The rear rubber blade of a floor squeegee must be clamped evenly to its curved beam, and come off when it is worn.

- Datum: the blade's lip on the floor, at the middle of the beam.
- Beam: cast aluminium, rear face of 546 mm radius, from 26 to 58 above the lip, ending 308 to either side. Its wall is 8 mm thick and can be threaded.
- Blade: 4 mm rubber, 56 high, a little longer than the beam. It can be punched to suit.
- The floor drags the lip rearward, away from the beam, with about 80 N in all.
- Always wet with detergent; people wipe along it with bare hands.
- 400 a year.

Stainless 304, since it lives in detergent and paint would chip under the screws. I cut a strip of 1.5 mm by laser and roll it to 550 mm radius, the outside of the blade.

It is 26 high, from 27 to 53 above the lip, so it stays on the beam's face. It spans nearly the beam's whole width. Five M5 screws hold it at mid-height, at the middle and at 140 and 256 to each side.

The drag is 0.12 N per mm at the lip, 40 below the screws. At the strap's lower edge, 13 below them, that becomes 0.38 N per mm. Over 140 mm between screws the strip gives by about 0.3 mm, little enough for the rubber to take up. The long edges are broken by 0.3 and brushed, so that a hand can run along them. Left square, the four corners would still be points that can cut a wet hand, so they have a radius of 5 mm in the laser's outline, and the edges are broken round them too.

CAD program (CadQuery, mm):

```python
"""Rear strap. z = 0 is the blade's lip and x = 0 the beam's middle; y runs to the rear, and the beam's rear face stands at y = 341 there."""

import math
import cadquery as cq

CLEARANCE = {3: 3.4, 4: 4.5, 5: 5.5, 6: 6.6, 8: 9, 12: 12.5}
EDGE_BREAK = 0.3  # brushed onto cut pieces that are too long for the tumbler
BEAM_REAR = (341, 546)
BLADE_T = (3, 4)
STRAP_T, STRAP_HALF, STRAP_Z, STRAP_SCREW_X = 1.5, 306, (27, 53), (-256, -140, 0, 140, 256)
STRAP_CORNER = 5  # radius, for the bare hands that wipe along it


def on_arc(arc, x, z, more=0):
    """A plane on one of the beam's arcs, taken so much further back, whose normal points to the rear."""
    way_x = x / arc[1]
    way_y = math.sqrt(1 - way_x**2)
    radius = arc[1] + more
    return cq.Plane(
        origin=(way_x * radius, arc[0] - arc[1] + way_y * radius, z),
        xDir=(way_y, -way_x, 0),
        normal=(way_x, way_y, 0),
    )


STRAP_MID = sum(STRAP_Z) / 2


def strip(arc, start, thickness, half, heights):
    """A strip that lies round one of the beam's arcs."""
    angle = math.asin(half / arc[1])
    profile = cq.Plane(
        origin=(0, arc[0] - arc[1], 0),
        xDir=(math.sin(angle), math.cos(angle), 0),
        normal=(math.cos(angle), -math.sin(angle), 0),
    )
    return (
        cq.Workplane(profile)
        .moveTo(arc[1] + start, heights[0])
        .rect(thickness, heights[1] - heights[0], centered=False)
        .revolve(2 * math.degrees(angle), (0, 0), (0, 1))
    )


# The strip with its rounded corners, and both outlines broken
piece = strip(BEAM_REAR, BLADE_T[1], STRAP_T, STRAP_HALF, STRAP_Z)
piece = piece.edges("#Z").fillet(STRAP_CORNER)
piece = piece.edges().filter(lambda edge: edge.Length() > 2 * STRAP_T).chamfer(EDGE_BREAK)

# Clearance holes through what the screws clamp
grip = BLADE_T[1] + STRAP_T
for x in STRAP_SCREW_X:
    hole = (
        cq.Workplane(on_arc(BEAM_REAR, x, STRAP_MID, grip))
        .workplane(offset=0.5)
        .circle(CLEARANCE[5] / 2)
        .extrude(-(grip + 1))
    )
    piece = piece.cut(hole)

result = piece
```
